All air entering a 0.5 bar cleaner tank, and the cleaner leaving it for a brush, pass through one head in the tank's neck, 3,000 a year. From the neck's end face, the 36 mm bore below seals on a 32 x 2.5 mm O-ring and an M45 nut with a 36.5 mm hole and 4 mm lip holds the head down; a pickup tube with an M10 x 1 thread hangs on the axis from 12 mm below, a G1/4 nipple for cleaner leaves to the right at 20 mm, one for air enters from the front at 41 mm, both with 17 mm hexagons seated 14.5 mm from the axis, and a relief cap with an M30 x 1.5 thread sits at 52 mm. Under that cap a rubber disc, pressed down with 4.9 N at 66 mm height, must lift at 0.57 bar whatever the valves outside are doing; proof pressure is 1 bar.

Two fluids cross in one small body without meeting. It is turned from 6061-T6 bar, then drilled and milled for the airway and ports.

Cleaner rises on the axis and turns right. Air enters at the front, crosses the head and goes down a 6 mm hole 11.5 mm behind the axis. That position leaves 1.9 mm of metal to the cleaner port and 1.5 mm to the O-ring's groove.

The relief bore meets the air passage inside the head, with no valve between it and the tank, so nothing can shut it off. Its seat is a land from 10 to 11 mm in diameter. On the 10.5 mm mean, 4.9 / 86.6 = 0.057 MPa, or 0.57 bar.

The body is 36 mm across, so the nut slips over it from above, and a 42.5 mm flange catches the nut's lip. Flats 14.5 mm from the axis give the nipples square seats.

CAD program (OpenSCAD, mm):

```openscad
// Control head.

$fn = 96;

G14 = [13.157, 1.337];
M10F = [10, 1];
M30F = [30, 1.5];
RING_SEAT = 32;  // O-ring 32 x 2.5
RING_GROOVE = [-8, -4.85];
SPIGOT = [[34.6, -12], [35.8, -10.5], [35.8, 0], [42.5, 0], [42.5, 3]];
HEAD_D = 36;
HEAD_H = 52;
HEAD_FLAT = 14.5;
HEAD_RELIEF = [27.6, 52, 54.5];
SEAT_D = 10;
SEAT_Z = 66;
HEAD = concat(SPIGOT, [
    [HEAD_D, 3], [HEAD_D, HEAD_H], [M30F[0], HEAD_H], [M30F[0], 63],
    [28, 64], [13, 64], [SEAT_D + 1, SEAT_Z]
]);
// G1/4 ports to ISO 228
AIR_Z = 41;
WASH_Z = 20;
AIRWAY_D = 6;
AIRWAY_Y = 11.5;
PORT_SEAT = 21;
PORT_TAP = 15.5;
PORT_DRILL = 18;
PORT_CORE = 11.8;
PICKUP_THREAD = 12;

low = SPIGOT[0][1];
eps = 0.01;

// A solid of revolution about z, from an outline of [diameter, z] points.
module turned(outside) {
    outline = concat(outside, [[0, outside[len(outside) - 1][1]], [0, outside[0][1]]]);
    rotate_extrude()
        polygon([for (p = outline) [p[0] / 2, p[1]]]);
}

module rod(d, z0, z1) {
    translate([0, 0, z0])
        cylinder(d = d, h = z1 - z0);
}

module groove(d, z0, z1) {
    difference() {
        rod(d + 20, z0, z1);
        rod(d, z0 - eps, z1 + eps);
    }
}

// A hole from z0 to z1 with the 140 degree point beyond, open at z0.
module drilled(d, z0, z1) {
    way = sign(z1 - z0);
    point = d / 2 * tan(20) * way;
    turned([[d, z0 - way * eps], [d, z1], [0, z1 + point]]);
}

// A flat seat at z = 0 with a tapped port under it.
module port(thread = G14) {
    translate([-PORT_SEAT / 2, -PORT_SEAT / 2, 0])
        cube([PORT_SEAT, PORT_SEAT, 10]);
    rod(thread[0], -PORT_TAP, eps);
    drilled(PORT_CORE, 0, -PORT_DRILL);
}

module at_air_port() {
    translate([0, -HEAD_FLAT, AIR_Z])
        rotate([90, 0, 0])
            children();
}

module at_wash_port() {
    translate([HEAD_FLAT, 0, WASH_Z])
        rotate([90, 0, 90])
            children();
}

difference() {
    turned(HEAD);

    groove(RING_SEAT, RING_GROOVE[0], RING_GROOVE[1]);
    groove(HEAD_RELIEF[0], HEAD_RELIEF[1], HEAD_RELIEF[2]);

    // liquid
    rod(M10F[0], low - eps, low + PICKUP_THREAD + 2);
    drilled(M10F[0] - M10F[1], low, WASH_Z + 3);

    // to the relief seat
    drilled(SEAT_D, SEAT_Z, AIR_Z);

    // air down to the tank
    translate([0, AIRWAY_Y, 0])
        drilled(AIRWAY_D, low, AIR_Z + 3);
    at_air_port()
        drilled(AIRWAY_D, 0, -HEAD_FLAT - AIRWAY_Y);

    at_air_port() port();
    at_wash_port() port();
}
```
